Signal connection on top of a servo motor, 200,000 a year. Datum: the socket's underside, at its centre; sizes in mm.

- Motor cover: flat seat with a 7.8 wire hole in the middle, and M2 threads at (-7.2, -3) and (7.2, 3) for 6 mm screws that need 3.5 in the metal. An 8.5 x 1 O-ring seals the hole.
- Five contact pins, 1.1 across and knurled under a 1.5 collar, at (-1.1, 2.2), (-1.1, 0), (-1.1, -2.2), (1.1, 1.1) and (1.1, -1.1).
- Cable plug: its nose needs a 7.2 x 9.2 mouth with its two corners at +x cut by 1.6, and its gasket presses on a rim at height 8.7. It is screwed to M2 brass inserts, 3 across and 4 long, at (-6.3, 3) and (6.3, -3), tops at 6.6.
- Soft transit cap: 20.4 x 15.4 inside, with a bead of 19.4 x 14.4 that ends at height 1.4.
- IP67 with the plug fitted; warm housing.

Pins, inserts and seals all need places in one insulating body, so it is injection moulded in PBT-GF30 V0.

The flange is 2.5 mm thick, which lets a 6 mm screw reach 3.5 mm into the cover. A groove 0.8 mm deep underneath squeezes the O-ring by a fifth, and a short pilot centres the socket in the wire hole.

The flange's edge also holds the cap. Its foot is 19.4 x 14.4 mm. Above 1.4 mm a lip of 20.6 x 15.6 mm overhangs the cap's bead and stretches the skirt by 0.1 mm a side. The lip's top slopes so that the bead slides over it.

The shroud rises 6.2 mm to the plug's gasket, with 1.2 mm walls and the two cut corners as a key. Two 5.3 mm towers carry the inserts in holes 5 mm deep, leaving 1 mm below for displaced plastic. In holes of the inserts' own 3 mm the knurls would have nothing to melt into and wouldn't hold the plug down on its gasket, so the holes are 2.7 mm across, which gives the knurls 0.15 mm of plastic a side. The pin holes are 0.01 mm under the pins' size, for pressing in; a moulded hole varies by more than that, so it is the knurls that hold the pins.

The part in build123d (millimetres):

```python
"""Encoder socket. z = 0 is the face on the cover."""

from build123d import *

DRAFT = 1
PIN_DRAFT = 3
CAST_R = 0.6
CLEARANCE = {2: 2.4, 3: 3.4}
CORD = 1
PIN_D = 1.1
PIN_PRESS = 0.01
SHROUD_L, SHROUD_W, SHROUD_H, SHROUD_R, SHROUD_WALL = 9.6, 11.6, 6.2, 1.8, 1.2
SOCKET_SCREWS = ((-7.2, -3), (7.2, 3))
WIRE_HOLE_D = 7.8
SOCKET_SEAL_D = 8.5
TOWERS = ((-6.3, 3), (6.3, -3))
TOWER_D = 5.3
TOWER_TOP = 6.6
INSERT_HOLE_D = 2.7  # the inserts are 3 across: their knurls melt into the difference
INSERT_HOLE_DEPTH = 5
SOCKET_GROOVE = 0.8
SIGNAL_PINS = ((-1.1, 2.2), (-1.1, 0), (-1.1, -2.2), (1.1, 1.1), (1.1, -1.1))  # 5 V, 0 V, data +, data -, shield
CAP_WALL = 1
CAP_R = 2.8
CAP_L, CAP_W = 19.8, 14.8  # above the skirt
CAP_FLARE = 1.3
SOCKET_T, CAP_GRIP = 2.5, 0.1  # the socket's flange stretches the cap's skirt
LIP_AT = 1.4
LIP_LAND = 0.4
CAP_BEAD = 0.5
LEAD_IN = 25
SOCKET_RIM = CAP_FLARE - CAP_WALL + CAP_GRIP
SOCKET_L, SOCKET_W, SOCKET_R = CAP_L + 2 * SOCKET_RIM, CAP_W + 2 * SOCKET_RIM, CAP_R + SOCKET_RIM


def level(z):
    return Plane.XY.offset(z)


def turned(points, round_at=(), radius=0):
    """A solid of revolution about z through (radius, z) points; those listed by index are rounded."""
    with BuildPart(mode=Mode.PRIVATE) as solid:
        with BuildSketch(Plane.XZ) as section:
            with BuildLine():
                Polyline(*points, close=True)
            make_face()
            if round_at:
                fillet([section.vertices().sort_by_distance(points[i])[0] for i in round_at], radius)
        revolve(axis=Axis.Z)
    return solid.part


def ring(outside, bore, height):
    return turned([(bore / 2, 0), (outside / 2, 0), (outside / 2, height), (bore / 2, height)])


def edges_at(builder, z):
    """The edges that lie in one level."""
    return builder.edges().filter_by(lambda e: abs(e.center().Z - z) < 0.001 and e.bounding_box().size.Z < 0.001)


with BuildPart() as socket:
    # Flange: a foot, and above it the lip that the cap snaps over
    undercut = CAP_BEAD + CAP_GRIP
    with BuildSketch(level(LIP_AT)):
        RectangleRounded(SOCKET_L - 2 * undercut, SOCKET_W - 2 * undercut, SOCKET_R - undercut)
    extrude(amount=-LIP_AT, taper=DRAFT)
    with BuildSketch(level(LIP_AT)):
        RectangleRounded(SOCKET_L, SOCKET_W, SOCKET_R)
    extrude(amount=LIP_LAND)
    extrude(socket.faces().sort_by(Axis.Z)[-1], amount=SOCKET_T - LIP_AT - LIP_LAND, taper=LEAD_IN)
    with BuildSketch(level(SOCKET_T)):
        RectangleRounded(SHROUD_L, SHROUD_W, SHROUD_R)
    extrude(amount=SHROUD_H, taper=DRAFT)
    with BuildSketch(level(SOCKET_T)):
        with Locations(*TOWERS):
            Circle(TOWER_D / 2)
    extrude(amount=TOWER_TOP - SOCKET_T, taper=DRAFT)
    fillet(socket.faces().filter_by(Plane.XY).filter_by_position(Axis.Z, SOCKET_T, SOCKET_T + 0.1)[0].inner_wires()[0].edges(), CAST_R / 2)
    with Locations([(*p, TOWER_TOP) for p in TOWERS]):
        Cylinder(INSERT_HOLE_D / 2, INSERT_HOLE_DEPTH, align=(Align.CENTER, Align.CENTER, Align.MAX), mode=Mode.SUBTRACT)
    with BuildSketch(level(SOCKET_T + SHROUD_H)) as mouth:
        Rectangle(SHROUD_L - 2 * SHROUD_WALL, SHROUD_W - 2 * SHROUD_WALL)
        chamfer(mouth.vertices().group_by(Axis.X)[-1], 1.6)  # keys the plug
    extrude(amount=-SHROUD_H, taper=DRAFT, mode=Mode.SUBTRACT)
    fillet(edges_at(socket, SOCKET_T).filter_by(lambda e: abs(e.center().X) < SHROUD_L / 2 - 1.1 and abs(e.center().Y) < SHROUD_W / 2 - 1), CAST_R / 2)
    # Pilot and O-ring groove
    with BuildSketch():
        Circle(WIRE_HOLE_D / 2 - 0.05)
    extrude(amount=-1, taper=PIN_DRAFT)
    add(ring(SOCKET_SEAL_D + 2.4 * CORD, SOCKET_SEAL_D - 0.2, SOCKET_GROOVE), mode=Mode.SUBTRACT)
    with Locations(SIGNAL_PINS):
        Hole((PIN_D - PIN_PRESS) / 2)
    with Locations(*SOCKET_SCREWS):
        Hole(CLEARANCE[2] / 2 - 0.1)

result = socket.part
```
